A seal is needed between a buffer trough and the top edge of a glass-plated gel below it. Datum: middle of the trough's slot, on the floor's underside; y toward the rear.

- Trough: slot 140 x 4 mm; grooves 172 x 2 mm, 2 mm deep, at y ±5.5; recess 193 x 28.3 mm centred on y -4.25.
- Glass and clamp tops rise to 4.8 mm below the floor. Play and flex give back 0.4 to 0.75 mm.
- Rear plate: y 0.75 to 3.75. Front plate: y -0.75 to -3.75, or 0 to -3 with thin spacers. Spacers fill the gap beyond x ±70.
- Clamp tops lie beyond x ±77 and must not bear on the seal.
- Closing force: about 170 N.
- The way to the gel stays open for pipette tips.
- It stays in the trough when the gel is removed.
- Buffer, 4 to 45 °C. 1,500 a year.

With only 170 N to close it, the seal has to be soft: silicone of 20 Shore A, compression moulded. The sealing band is 6.5 mm thick, so the glass squeezes it 1.7 mm. After play and flex, 0.95 to 1.3 mm remains, or 15 to 20%.

Only the band reaches that depth. The base around it is 4 mm thick, which leaves 0.8 mm above the clamps, so the whole force goes into the seal. The band is 152 mm long and covers 6 mm of each spacer's end.

At 10 mm wide it overhangs the 7.5 mm stack and keys over the plates' outer edges, which resists the lips folding into the slot. The slot is shifted 0.25 mm to the rear. Each plate then has nominally 1.25 mm or more under a lip, with thick or thin spacers.

Two ribs, 0.3 mm oversize on each side, hold it in the trough's grooves. They are 1.3 mm high in 2 mm grooves, which leaves room to bulge.

CAD program (CadQuery, mm):

```python
"""Gasket. The origin is the middle of the trough's slot, on the face that lies against the trough."""

import cadquery as cq

GRID_PITCH = 15.5
STATION_Y = 2 * GRID_PITCH  # middle of a clamp, and its cam
SLOT_L, SLOT_W = 140, 4
GROOVE_L = 172
GROOVE_W = 2
GROOVE_PITCH = 11
GLASS_T = 3
SPACER_T = 1.5
STACK = 2 * GLASS_T + SPACER_T
REAR_JAW = 6
FRONT_JAW = 6
THROAT = 16
CLAMP_W = REAR_JAW + THROAT + FRONT_JAW
GASKET_L, GASKET_W, GASKET_BASE = 191, 27.5, 4
SLOT_SHIFT = 0.25  # the gasket's slot lies toward the rear plate, as thin spacers bring the front one closer
BAND_L, BAND_W, BAND_TAPER, GASKET_T = 152, 10, 20, 6.5  # the crest that seals; 20 Shore A, about 85 N on each cam
GASKET_RIB_H, GASKET_GRIP = 1.3, 0.3
SEAT_Y = -STATION_Y + CLAMP_W / 2 - REAR_JAW  # where the glass lies on the rear jaws, from the trough's middle
SLOT_Y = STACK / 2 - SEAT_Y

base = (
    cq.Workplane("XY", origin=(0, SLOT_Y - STATION_Y, 0))
    .rect(GASKET_L, GASKET_W)
    .extrude(-GASKET_BASE)
    .edges("|Z")
    .fillet(1)
)

# the band keys over the plates' outer edges, which holds its slot open
band = (
    cq.Workplane("XY", origin=(0, 0, -GASKET_T))
    .slot2D(BAND_L, BAND_W)
    .extrude(GASKET_T - GASKET_BASE, taper=-BAND_TAPER)
)

slot = cq.Workplane("XY", origin=(0, SLOT_SHIFT, 0)).slot2D(SLOT_L, SLOT_W).extrude(-GASKET_T)

# ribs that grip in the trough's grooves
ribs = (
    cq.Workplane("XY")
    .pushPoints([(0, -GROOVE_PITCH / 2), (0, GROOVE_PITCH / 2)])
    .slot2D(GROOVE_L + 2 * GASKET_GRIP, GROOVE_W + 2 * GASKET_GRIP)
    .extrude(GASKET_RIB_H)
)

result = base.union(band).cut(slot).union(ribs).faces(">Z").edges().chamfer(0.4)
```
